Design the lid over a drone's electronics. Datum: centre of the deck's top, nose to -y, in mm. The deck is 120 wide and runs to y = ±158, with a nose 78 wide to -164.

- M3 threads in blocks on the deck: outer faces x = ±59.2, y = ±108, z = 4.5.
- Boards and leads stand up to 28 high ahead of y = 40; behind it, leads lie up to 6 high.
- A ranger looks forward at z = 16.5 through two 10 lenses, 14 apart.
- Satellite antenna: foot 33 across, on an SMA jack at (0, 25) whose 8 hexagon nut is inside.
- Satellite receiver on a shelf 57.4 x 42 x 1.5: y = 104 to 146, underside z = 22, one M3 at (0, 109), open to the sky; two leads go down at y = 134.5.
- Propellers, 457 across, turn at x, y = ±277.5, at the lid's height.

Dust and spray. 100 a year.

Most of this lid is fixtures for other things, which is why it is printed in PA12 and painted: rails, nut seat and screw boss come with the shell. The wall is 0.8 mm. Three ribs stand on the deck and stiffen the long front.

The roof is 34.5 mm high, which clears the boards. Cut corners and sloping ends widen the gap to the propellers. Behind y = 45 a recess 58 mm wide drops to z = 10.5, just above the leads on the deck. The receiver's shelf slides in there from the tail between two pairs of rails and is held by one screw.

The leads pass the recess's floor through a 22 x 9 mm slot with a curb 5 mm high, so water lying there doesn't run in. A hexagonal seat under the roof keeps the jack's nut from turning.

The ranger looks out through a 26 x 12 mm slot, which leaves 1 mm round its lenses and lies wholly before its 26 mm body. A slot 33 mm wide would stand open 3.5 mm on each side of the body, and driven spray would go straight in past it. The slot has no pane, so dust and slanting spray still get in round the body. The lid alone doesn't keep the boards dry: their designer is asked to coat them conformally, with 0.03 to 0.13 mm of acrylic, all but their sockets' contacts and the flight controller's barometer, before the drone flies in spray. The barometer is masked because coating in its port would falsify the height. The side screw holes are slots too, longer fore and aft, to take up the print's error in length.

The part in build123d (millimetres):

```python
"""Cover."""

import math
from build123d import *

INSERT_D, INSERT_L = 4, 4
PRINT_PLAY = 0.2
SHELF_T = 1.5
COVER_W, COVER_H, COVER_WALL = 120, 34.5, 0.8
RIB_YS, RIB_H = (-95, -50, -5), 3
COVER_SECTION = [(COVER_W / 2, 19), (57.5, 25.5), (47, 32), (45, 32), (43, COVER_H)]
COVER_END, COVER_TOP_END, COVER_CORNER, COVER_BLEND, SHOULDER_R = 158, 143, 11, 6, 7
NOSE_W, NOSE_Y, NOSE_LEAN, NOSE_BEVEL = 78, -164, 2, (7, 1.5)
EYE_W, EYE_H, EYE_Z = 26, 12, 16.5  # 1 clear round the ranger's lenses, and no wider than its body
RECESS_W, RECESS_Y, RECESS_Z = 58, 45, 10.5
SHELF_Z, SHELF_YS, SHELF_SCREW_Y, RAIL_W, RAIL_T, SHELF_PLAY = 22, (104, 146), 109, 3, 1, 0.3
CURB, CURB_H = (22, 9), 5  # round the receiver's cables, under the shelf
PAD_W, PAD_Y, PAD_H, MAST_Y = 46, 4, 1, 25
CLEAT_Y, CLEAT_SCREW_Z, COVER_SLOT = 108, 4.5, (4.8, 3.6)
SMA_D = 6.35
SMA_HEX = 8
SMA_FLANGE = 2
SMA_HOLE = SMA_D + 2 * PRINT_PLAY
RECEIVER_Y = 134.5
ON_FLOOR = (Align.CENTER, Align.CENTER, Align.MIN)


def pair(x, y):
    return [(-x, y), (x, y)]


def both_sides(half):
    """The corners of an outline that is symmetric about x = 0, from those of its right half."""
    return [*half, *[(-x, y) for x, y in reversed(half)]]


def cover_plan(width, length, inset=0):
    """A rectangle with cut corners, blended."""
    with BuildSketch(mode=Mode.PRIVATE) as plan:
        Rectangle(width, length)
        chamfer(plan.vertices(), COVER_CORNER - inset * (2 - math.sqrt(2)))
        fillet(plan.vertices(), COVER_BLEND - inset)
    return plan.sketch


UNDER = -5  # the cover's outlines run on below the deck


def cover_section(inset):
    with BuildSketch(mode=Mode.PRIVATE) as across:
        Polygon(*both_sides([(COVER_W / 2, UNDER), *COVER_SECTION]), align=None)
        fillet([v for v in across.vertices() if v.Y > 0 and abs(v.X) >= COVER_SECTION[1][0]], SHOULDER_R)
        if inset:
            offset(amount=-inset, kind=Kind.INTERSECTION)
    return across.sketch


def cover_form(inset):
    """The faceted body with its nose, less the recess at the tail; with an inset, the room inside it."""
    slope = (COVER_END - COVER_TOP_END) / COVER_H
    with BuildPart() as form:
        for z in (UNDER, COVER_H - UNDER):  # sloping ends with cut corners
            with BuildSketch(Plane.XY.offset(z)):
                add(cover_plan(COVER_W + 0.4 - 2 * inset, 2 * (COVER_END - slope * z - inset * math.hypot(1, slope)), inset))
        loft(ruled=True)
        with BuildSketch(Plane.XZ):
            add(cover_section(inset))
        extrude(amount=COVER_END + 10, both=True, mode=Mode.INTERSECT)
        with BuildSketch(Plane.YZ):
            Polygon((NOSE_Y, UNDER), (0, UNDER), (0, COVER_H), (NOSE_Y + NOSE_LEAN + NOSE_BEVEL[0], COVER_H),
                    (NOSE_Y + NOSE_LEAN, COVER_H - NOSE_BEVEL[1]), (NOSE_Y, 0), align=None)
            if inset:
                offset(amount=-inset, kind=Kind.INTERSECTION)
        extrude(amount=NOSE_W / 2 - inset, both=True)
        with Locations((0, RECESS_Y - inset, RECESS_Z - inset)):
            Box(RECESS_W + 2 * inset, COVER_END, COVER_H, align=(Align.CENTER, Align.MIN, Align.MIN), mode=Mode.SUBTRACT)
        split(bisect_by=Plane.XY.offset(-inset))
    return form.part


rail_l = SHELF_YS[1] - RECESS_Y
with BuildPart() as cover:
    add(cover_form(0))
    add(cover_form(COVER_WALL), mode=Mode.SUBTRACT)
    with BuildSketch(*[Plane.XZ.offset(-y) for y in RIB_YS]):  # ribs, which stand on the deck
        add(cover_section(COVER_WALL / 2))
        add(cover_section(RIB_H), mode=Mode.SUBTRACT)
        Rectangle(COVER_W, -2 * UNDER, align=(Align.CENTER, Align.MAX), mode=Mode.SUBTRACT)
    extrude(amount=COVER_WALL / 2, both=True)
    with BuildSketch(Plane.XY.offset(COVER_H)):  # pad of the satellite antenna
        with Locations((0, (PAD_Y + RECESS_Y - 1) / 2)):
            RectangleRounded(PAD_W, RECESS_Y - 1 - PAD_Y, 2)
    extrude(amount=PAD_H)
    with BuildSketch(Plane.XY.offset(COVER_H - COVER_WALL)), Locations((0, MAST_Y)):  # keeps the jack's nut from turning
        Circle(SMA_HEX - 1)
        RegularPolygon(SMA_HEX / 2 + PRINT_PLAY, 6, major_radius=False, mode=Mode.SUBTRACT)
    extrude(amount=-SMA_FLANGE)
    with Locations((0, MAST_Y, COVER_H)):
        Hole(SMA_HOLE / 2, 3)
    with BuildSketch(Plane.XZ.offset(-RECESS_Y)):  # rails that the shelf slides between
        with Locations(*[p for z in (SHELF_Z - RAIL_T / 2, SHELF_Z + SHELF_T + SHELF_PLAY + RAIL_T / 2) for p in pair((RECESS_W - RAIL_W) / 2, z)]):
            Rectangle(RAIL_W, RAIL_T)
        with Locations(*pair(RECESS_W / 2 + COVER_WALL, SHELF_Z + (SHELF_T + SHELF_PLAY) / 2)):  # a rib backs them inside the wall
            Rectangle(2 * COVER_WALL, SHELF_T + SHELF_PLAY + 2 * RAIL_T)
    extrude(amount=-rail_l)
    with Locations((0, SHELF_SCREW_Y, RECESS_Z)):
        Cylinder(INSERT_D + 0.5, SHELF_Z - RECESS_Z, align=ON_FLOOR)
    with Locations((0, SHELF_SCREW_Y, SHELF_Z)):
        Hole(INSERT_D / 2, INSERT_L + 2)
    with BuildSketch(Plane.XY.offset(RECESS_Z)), Locations((0, RECEIVER_Y)):  # a curb keeps the rain out of the cables' way
        SlotOverall(CURB[0] + 2 * RAIL_T, CURB[1] + 2 * RAIL_T)
    extrude(amount=CURB_H)
    with BuildSketch(Plane.XY.offset(RECESS_Z - COVER_WALL)), Locations((0, RECEIVER_Y)):
        SlotOverall(*CURB)
    extrude(amount=COVER_WALL + CURB_H, mode=Mode.SUBTRACT)
    with BuildSketch(Plane.XZ.offset(-NOSE_Y)):  # the ranger's window
        with Locations((0, EYE_Z)):
            SlotOverall(EYE_W, EYE_H)
    extrude(amount=-4, mode=Mode.SUBTRACT)
    with BuildSketch(Plane.YZ):
        with Locations(*pair(CLEAT_Y, CLEAT_SCREW_Z)):
            SlotOverall(*COVER_SLOT)
    extrude(amount=COVER_W, both=True, mode=Mode.SUBTRACT)

result = cover.part
```
